A technician pulls a power module out of its shelf by this part, with one finger, after it has released the lock. Datum: the hinge axis, which runs across the front; y from the module's centreline.

- It folds up into a pocket whose floor is 2.3 mm behind the axis. The pocket reaches 16.4 mm above the axis and runs from y = -10.2 to the right side at 36.
- It swings out 90° and must stop level.
- The front has hinge knuckles at y = -5.3 to -1.8 and 24.6 to 29.6.
- Two 2 mm coiled spring pins, 10 mm long, start at y = -13.2 and y = 25. They turn in the knuckles and must be held in this part.
- A latch foot at y = 30.25 to 31.75 presses upward. Folded, it rests 2.25 mm below the axis with 10 N. Swung out, it must be held 5.05 mm below, against 14 N, with no hand on it.
- Pull: 100 N forward at y = 20.
- 100,000 a year.

The pull sets the material: PA6 with 30% glass, moulded flat as a loop 4.5 mm thick. The loop reaches 15.6 mm from the axis, so it folds into the pocket with 0.8 mm to spare above and still leaves room for a finger.

Treated as a simple beam on the middles of its two hubs, the loop takes 69 N at the right one when pulled at y = 20. The crown then sees 69 × 12.4 = 855 N·mm on a section about 4.05 × 4.5 mm, whose rounded edges leave a modulus of 11.4 mm³: 855 / 11.4 = 75 MPa. That is under the material's strength but needs a pull test. The hubs stand 0.2 mm outside the knuckles, so the loop braces against them as a pull tries to close it.

Below each hub a cam reaches 5.05 mm from the axis, while its flanks are at 2.25 mm. Swinging out therefore drives the latch foot down 2.8 mm. The cam's end is flat, so the foot holds the handle level. The cams' rear flanks stop against the pocket floor.

The pin holes are 1.96 mm, a press fit. The loop's edges are rounded to 0.8 mm for the finger.

CAD program (FreeCAD, mm):

```python
"""Handle, drawn swung out. The hinge axis lies at x = 214.5, z = 0; +x is forward and +z up.
A loop that folds up against the module's front. Open, its cams stop against the front and the right one holds the latch foot down on its flat end;
shut, the foot has risen and presses on that cam's flank."""

import FreeCAD as App
import Part
from FreeCAD import Vector

HALF = 36
PIVOT_X = 214.5
PIN_HOLE = 1.96
HANDLE_T = 4.5
HUB_Y = ((-10, -5.5), (29.8, 35))
LEG_Y = 31.4
LOOP_R = 0.8
LOOP_OUT = [(217, -10), (220.5, -6.5), (226, 3), (229.5, 14), (230, 22), (226.5, 30.5), (221.2, 34.4), (217.5, 35)]
LOOP_IN = [(217.3, -5.5), (219.5, -1.8), (224.2, 8), (226.1, 19.5), (224.4, 26.7), (221.4, 30.5), (218.8, LEG_Y)]
LIFT = 2.8
CAM_R = HANDLE_T / 2 + LIFT


(near0, near1), (_, far1), r = *HUB_Y, HANDLE_T / 2
points_out = [Vector(x, y, -r) for x, y in LOOP_OUT]
points_in = [Vector(x, y, -r) for x, y in LOOP_IN[::-1]]
curve_out = Part.BSplineCurve()
curve_out.interpolate(points_out)
curve_in = Part.BSplineCurve()
curve_in.interpolate(points_in)
far_leg = Part.makePolygon([
    points_out[-1],
    Vector(PIVOT_X, far1, -r),
    Vector(PIVOT_X, LEG_Y, -r),
    points_in[0],
])
near_leg = Part.makePolygon([
    points_in[-1],
    Vector(PIVOT_X, near1, -r),
    Vector(PIVOT_X, near0, -r),
    points_out[0],
])
outline = Part.Wire([curve_out.toShape(), *far_leg.Edges, curve_in.toShape(), *near_leg.Edges])
handle = Part.Face(outline).extrude(Vector(0, 0, HANDLE_T))
handle = handle.makeFillet(LOOP_R, [e for e in handle.Edges if isinstance(e.Curve, Part.BSplineCurve)])

hubs = []
for y0, y1 in HUB_Y:
    left, right = Vector(PIVOT_X - r, y0, 0), Vector(PIVOT_X + r, y0, 0)
    top = Part.Arc(left, Vector(PIVOT_X, y0, r), right).toShape()
    cam = Part.makePolygon([
        right,
        Vector(PIVOT_X + r - 0.05, y0, -CAM_R),
        Vector(PIVOT_X - r + 0.05, y0, -CAM_R),
        left,
    ])
    hub = Part.Face(Part.Wire([top, *cam.Edges])).extrude(Vector(0, y1 - y0, 0))
    corners = [e for e in hub.Edges if e.BoundBox.ZMax < -CAM_R + 0.01 and e.BoundBox.XLength < 0.01]
    hubs.append(hub.makeFillet(0.5, corners))
handle = handle.multiFuse(hubs)

pin_hole = Part.makeCylinder(PIN_HOLE / 2, 2 * HALF, Vector(PIVOT_X, -HALF, 0), Vector(0, 1, 0))
handle = handle.cut(pin_hole).removeSplitter()

result = handle
Part.show(result)
```
